At a robot's elbow, a servo motor drives a strain wave reducer below it. One part must hold both to the outer arm's frame, on one axis, and keep the reducer's grease from the motor.

Heights run down from the motor's mounting face.

- Motor: pilot 50 × 3 mm, shaft 14 mm, four 5.5 mm flange holes on 70 mm.
- Reducer: its face at 14 mm, spigot 70 mm, twelve M3 threads on 62 mm.
- Shaft seal: 14 × 24 × 6 mm.
- Frame: a 100 mm seat, 13 mm deep, whose floor is level with the motor's face and has eight 5.5 mm holes on 85 mm. The motor passes through the floor.
- The inner arm turns past at 17 mm.
- Load: 56 N m peak torque and 24 N m of tilt from the arm's weight.
- Quantity: 120 a year.

Motor, seal, reducer and frame must share an axis, so this is a turned ring of 6061, 100 mm across and 16 mm thick. It stands 3 mm out of the frame and clears the inner arm by 1 mm.

From the motor's side the bore steps from 50 mm, 3.2 mm deep for the pilot, to 24 mm for the seal and 20 mm round the shaft. On the other side a 70 mm recess, 2 mm deep, centres the reducer.

The twelve reducer screws go in from the motor's side. Their heads are sunk 6.5 mm, so the motor can sit flat over them. The motor's and frame's M5 threads are blind; their core holes, 11.4 mm deep, end 2.6 mm or more short of the far side. The shaft seal and an O-ring in the reducer's face keep the grease in.

At 56 N m the eight frame screws share 56 / 0.0425 = 1,320 N, or 165 N each, which friction under an M5 carries. The ring is painted, with threads and seats masked.

The part in build123d (millimetres):

```python
"""Elbow adapter."""

import math
from functools import cache
from build123d import *

PITCH = {3: 0.5, 4: 0.7, 5: 0.8, 6: 1.0, 10: 1.5}
CLEAR = {3: 3.4, 4: 4.5, 5: 5.5, 6: 6.6, 10: 11}
SINK = {3: 6.5, 4: 8, 5: 9.5, 6: 11}
LEAD_IN = 0.5
PLAY = 0.04  # off a spigot's diameter


def polar(radius, angle):
    return radius * math.cos(math.radians(angle)), radius * math.sin(math.radians(angle))


def ring(diameter, count, start=0, centre=(0, 0)):
    return [tuple(c + v for c, v in zip(centre, polar(diameter / 2, start + 360 * k / count))) for k in range(count)]


MOTOR_60 = dict(side=60, corner=80, flange=7.5, pilot=50, pilot_h=3, shaft=14, reach=30, screw=5, holes=ring(70, 4, 45), notch=19, cap=24)
SIZE_20 = dict(spline=70, spline_t=9.5, bore=50, outer=90, length=32, screw=3, inner_holes=ring(62, 12), outer_holes=ring(84, 12, 15), seals=(53, 74))
ADAPTER_T, SEAL_D, SEAL_T, SEAL_Z = 14, 24, 6, 3.2  # from the motor's face to the reducer's; lip seal 14 x 24 x 6
ADAPTER_INSIDE = [(MOTOR_60["pilot"], SEAL_Z), (SEAL_D, SEAL_Z + SEAL_T), (20, ADAPTER_T)]
NECK_D, NECK_H = 100, 16
ELBOW_ADAPTER = [(NECK_D - PLAY, NECK_H)], ADAPTER_INSIDE + [(SIZE_20["spline"], NECK_H)]
NECK_SCREWS = ring(85, 8, 22.5)
DOWN = (Align.CENTER, Align.CENTER, Align.MAX)


def from_top(points, z, centre=(0, 0)):
    return [Pos(x + centre[0], y + centre[1], z) for x, y in points]


def from_below(points, z, centre=(0, 0)):
    return [place * Rot(180, 0, 0) for place in from_top(points, z, centre)]


def drilled(diameter, depth):
    Cylinder(diameter / 2, depth, align=DOWN, mode=Mode.SUBTRACT)


def tapped(size, depth):
    drilled(size, depth)
    drilled(size - PITCH[size], depth + 2 * PITCH[size])


def counterbored(size, sink, depth):
    drilled(SINK[size], sink)
    drilled(CLEAR[size], depth)


def contour(steps, way):
    """(radius, z) along stepped diameters from z = 0 up, with a lead-in on each outer corner. way: 1 outside, -1 inside."""
    points, start = [], 0
    for k, (diameter, end) in enumerate(steps):
        r = diameter / 2
        for z, other, inward in ((start, k - 1, 1), (end, k + 1, -1)):
            proud = way * (r - steps[other][0] / 2) if 0 <= other < len(steps) else 9
            lead = min(LEAD_IN, 0.2 * (end - start) + 0.05, 0.3 if proud < 1.5 else 9)
            corner = [(r - way * lead, z), (r, z + inward * lead)][::inward] if proud > 0.5 else [(r, z)]
            points += corner
        start = end
    return points


def section(outside, inside):
    """Half section of a turned piece, from its steps (diameter, up to z)."""
    bore = contour(inside, -1) if inside else [(0, 0), (0, outside[-1][1])]
    return Plane.XZ * Face(Wire.make_polygon(contour(outside, 1) + bore[::-1]))


@cache
def make_elbow_adapter():
    """The neck between the arms, drawn upside down. The motor's face is at z = 0; +z points down in the robot, to the reducer."""
    with BuildPart() as adapter:
        revolve(section(*ELBOW_ADAPTER), Axis.Z)
        with Locations(from_below(SIZE_20["inner_holes"], 0)):
            counterbored(3, 6.5, ADAPTER_T)
        with Locations(from_below(MOTOR_60["holes"], 0)):
            tapped(5, 9.8)
        with Locations(from_below(NECK_SCREWS, 0)):
            tapped(5, 9.8)
    return adapter.part


result = make_elbow_adapter()
```
